A plasma cutter's return current, 60 A, leaves a slowly turning spindle through a brush. This part carries it from the shaft to the brush.
- Shaft: 39.94 mm across, ending 39 mm outside the cabinet's rear wall. The wall is earthed and must not be touched.
- Brush: 16 mm across, pressing up from below, centred 26 mm from the wall, with its face hollowed to a radius of 35 mm.
- Speed up to 3.75 rpm, either way.
- It must come off the shaft's end without a puller.
- Grinding dust about; 40 a year.

Copper, turned: the part is a conductor first and hardly loaded. At 3.75 rpm a 70 mm track moves at only 14 mm/s, so wear is slow.

The track is 70 mm across, to suit the brush, and 22 mm wide, which leaves 3 mm either side of it. Next to the track is a 60 mm collar, 12 mm long, with two M6 set screws at right angles. They press the bore against the shaft for good contact, and on the smaller collar they stay clear of the brush.

The whole ring is 34 mm long. Set 3 mm off the wall, it brings the track's middle over the brush and ends 2 mm before the shaft does. Bore and track are cut in one chucking, so the brush doesn't ride up and down. A plain 40 mm bore slides off once the screws are slack.

The part in CadQuery (millimetres):

```python
"""Ground ring. z = 0 is the collar's end face, 3 mm off the cabinet's rear wall; z runs along the shaft, away from the wall."""

import cadquery as cq

SEAT_D = 40
RING_D = 70
RING_COLLAR_D = 60
RING_COLLAR_L = 12
RING_L = 34
RING_TAP_D = 6
RING_TAP_DEPTH = 11

ring = (
    cq.Workplane("XY")
    .circle(RING_COLLAR_D / 2)
    .extrude(RING_COLLAR_L)
    .faces(">Z")
    .workplane()
    .circle(RING_D / 2)
    .extrude(RING_L - RING_COLLAR_L)
    .faces(">Z")
    .workplane()
    .hole(SEAT_D)
    .faces("<Z")
    .edges()
    .chamfer(1)
)

# Threads stand at their major diameter.
tap_x = (
    cq.Workplane("YZ", origin=(RING_COLLAR_D / 2, 0, RING_COLLAR_L / 2))
    .circle(RING_TAP_D / 2)
    .extrude(-RING_TAP_DEPTH)
)
tap_y = (
    cq.Workplane("XZ", origin=(0, RING_COLLAR_D / 2, RING_COLLAR_L / 2))
    .circle(RING_TAP_D / 2)
    .extrude(RING_TAP_DEPTH)
)

result = ring.cut(tap_x).cut(tap_y)
```
